Dust and splashes must stay out where a sheet-steel connector box slides over a spigot on a robot's cast base. Taking the spigot's centre as datum, it is 208 x 186 mm with 6 mm corners, and a flat machined shoulder runs round it, at least 5.5 mm wide. The box has a 2 mm wall and measures 209 x 187 inside, so it can sit up to 0.5 mm off centre either way. Side screws hold its rim 2 mm short of the shoulder. This seal fills that gap. The box comes off now and then for wiring, and the seal should survive that; 300 are needed yearly.

The rim is bare sheet edge and never pressed hard, so the seal has to be soft. Closed-cell foam 3 mm thick, squeezed to the 2 mm gap, gives up a third of its thickness, takes up an uneven edge and doesn't soak up water.

The opening is the spigot's own 208 x 186 with 6 mm corners, so the spigot locates the ring and no adhesive is needed. With the box off centre, its rim can land anywhere from 0 to 3 mm out from the spigot. I make the band 5 mm wide, 218 x 196 overall, which leaves 2 mm of foam beyond the rim at worst and still lies wholly on the shoulder.

A steel-rule die cuts both outlines in one stroke. The outer corners have a 4 mm radius, which a bent rule can follow.

The model, in build123d:

```python
"""Box gasket. The spigot's centre is at x = 0, y = 115, not at the origin; the free foam lies from z = 0 to z = 3."""

import math
from build123d import *

def polar(r, angles, at=(0, 0)):
    return [(at[0] + r * math.cos(math.radians(a)), at[1] + r * math.sin(math.radians(a))) for a in angles]


def oblong(u0, v0, u1, v1, r):
    return [(u0 + r, v0 + r, r), (u1 - r, v0 + r, r), (u1 - r, v1 - r, r), (u0 + r, v1 - r, r)]


DRAFT = 1.5
GASKET_T = 3
GASKET_R = 4
DUCT_SPIGOT = (-104, 22, 104, 208)
SPIGOT_R = 6
BOX_GASKET = (-109, 17, 109, 213)


def spot(axis, at, h):
    return Vector({"z": (at[0], at[1], h), "y": (at[0], h, at[1]), "x": (h, at[0], at[1])}[axis])


def put(axis, at, h, out=1, turn=0):
    """A place whose z points along the axis, toward out."""
    return Plane(spot(axis, at, h), spot(axis, polar(1, [turn])[0], 0), spot(axis, (0, 0), out)).location


def outline(axis, circles, h, inset=0):
    """Tangents and arcs that run anticlockwise round circles (u, v, radius), as a belt does."""
    insets = inset if isinstance(inset, tuple) else [inset] * len(circles)
    circles = [(u, v, r - less) for (u, v, r), less in zip(circles, insets)]
    if len(circles) == 1:
        return Wire.make_circle(circles[0][2], Plane(put(axis, circles[0], h)))
    pairs = list(zip(circles, circles[1:] + circles[:1]))
    normals = [math.atan2(b[1] - a[1], b[0] - a[0]) - math.acos((a[2] - b[2]) / math.dist(a[:2], b[:2])) for a, b in pairs]
    rim = lambda c, angle: spot(axis, (c[0] + c[2] * math.cos(angle), c[1] + c[2] * math.sin(angle)), h)
    edges = []
    for k, (a, b) in enumerate(pairs):
        sweep = (normals[k] - normals[k - 1]) % math.copysign(math.tau, a[2])
        if a[2]:
            edges.append(Edge.make_three_point_arc(*(rim(a, normals[k - 1] + sweep * t) for t in (0, 0.5, 1))))
        edges.append(Edge.make_line(rim(a, normals[k]), rim(b, normals[k])))
    return Wire(edges)


def slab(axis, circles, a, b, widest=None, edge=(0, 0), mode=Mode.ADD):
    """An outline extruded from a to b, with draft away from widest, and with its two rims rounded."""
    if widest is None:
        body = Solid.extrude(Face(outline(axis, circles, a)), spot(axis, (0, 0), b - a))
    else:
        body = Solid.make_loft([outline(axis, circles, h, abs(h - widest) * math.tan(math.radians(DRAFT))) for h in sorted({a, widest, b})], True)
    for h, r in zip((a, b), edge):
        if r:
            body = body.fillet(r, [e for e in body.edges() if all(abs((e @ t).dot(spot(axis, (0, 0), 1)) - h) < 0.01 for t in (0, 0.5, 1))])
    add(body, mode=mode)


with BuildPart() as gasket:
    slab("z", oblong(*BOX_GASKET, GASKET_R), 0, GASKET_T)
    slab("z", oblong(*DUCT_SPIGOT, SPIGOT_R), 0, GASKET_T, mode=Mode.SUBTRACT)

result = gasket.part
```
